Behind the wheels of an indoor sweeper trails a dust mop, 552 mm wide, that rests on the floor by its own weight and rises over bumps; this part links it to the chassis. From the middle of the hinge axis, two fixed blocks face inward 96 mm to either side, each with an 8 mm shoulder screw and a plastic bush 10 mm outside with a 0.9 mm flange; the chassis plate is 30 mm above; the mop's plate has its top 59 mm below and takes two M5 thumb screws 55 mm to either side, 83 mm back. The mop should lift by 20 degrees and then stop, cleaners handle it at every change of pad, and 2,400 are required a year.

Two hinge points and a flat seat make a U. I cut it from S235 3 mm thick in one blank, bend up both sides and ream the bush holes to 10 mm. It is tumbled before powder coating, because cleaners reach round its edges. The bush holes are plugged for the coating, which would narrow them by 0.12 to 0.2 mm and pinch the bushes on their screws.

The base is 80 mm deep and lies on the mop's plate, with 5.5 mm holes for the thumb screws. The ears' outer faces are 95 mm from the middle. That leaves 1 mm to each block, which the bush's flange nearly fills, so the mop doesn't wander sideways.

The ears also form the stop. Each has a corner 45 mm behind the hinge and 15.5 mm above it. At 20 degrees this corner has risen to 45 sin 20° + 15.5 cos 20° = 30 mm and meets the chassis, so no further piece is needed.

The part in CadQuery (millimetres):

```python
"""Mop bracket, drawn where it stands in the robot: z = 0 is the floor, +y points to the rear, and the hinge axis lies at y = 205, z = 88."""

import math
import cadquery as cq

T = 3  # steel sheet, and the inside radius of its bends
CHASSIS_Z0 = 118
HINGE_Z = 88
MOP_Y = 288
MOP_Z1 = 29
MOP_HINGE_Y, MOP_EAR_X, MOP_UP = 205, 95, 20

CLEARANCE = {3: 3.4, 3.5: 4, 4: 4.5, 5: 5.5, 6: 6.6, 8: 9}  # ISO 273, medium
BUSH_D = 10
MOP_SCREWS = [(55, MOP_Y), (-55, MOP_Y)]

z = MOP_Z1 + T
y_stop = MOP_HINGE_Y + 45
z_stop = HINGE_Z + (CHASSIS_Z0 - HINGE_Z - 45 * math.sin(math.radians(MOP_UP))) / math.cos(math.radians(MOP_UP))
y0, y1 = MOP_Y - 40, MOP_Y + 40

# The sheet with a flange bent up along each side
inside = (
    cq.Workplane("XY", origin=(0, MOP_Y, z))
    .box(2 * (MOP_EAR_X - T), y1 - y0, 12, centered=(True, True, False))
    .edges("|Y and <Z")
    .fillet(T)
)
channel = (
    cq.Workplane("XY", origin=(0, MOP_Y, MOP_Z1))
    .box(2 * MOP_EAR_X, y1 - y0, 12 + T, centered=(True, True, False))
    .edges("|Y and <Z")
    .fillet(2 * T)
    .cut(inside)
)

# The ears carry the flanges on to the hinge
ear = (
    cq.Workplane("YZ", origin=(MOP_EAR_X - T, 0, 0))
    .polyline([
        (y0, z + 12),
        (y1, z + 12),
        (y_stop, z_stop),
        (MOP_HINGE_Y - 14, HINGE_Z + 13),
        (MOP_HINGE_Y - 14, HINGE_Z - 12),
    ])
    .close()
    .extrude(T)
)
ear = ear.edges("|X and <Y").edges(">Z").fillet(12)
ear = ear.edges("|X and <Y").edges("<Z").fillet(10)

bush_holes = (
    cq.Workplane("YZ", origin=(0, MOP_HINGE_Y, HINGE_Z))
    .circle(BUSH_D / 2)
    .extrude(150, both=True)
)
screw_holes = (
    cq.Workplane("XY")
    .pushPoints(MOP_SCREWS)
    .circle(CLEARANCE[5] / 2)
    .extrude(50)
)

bracket = (
    channel
    .union(ear)
    .union(ear.mirror("YZ"))
    .cut(bush_holes)
    .cut(screw_holes)
)

result = bracket
```
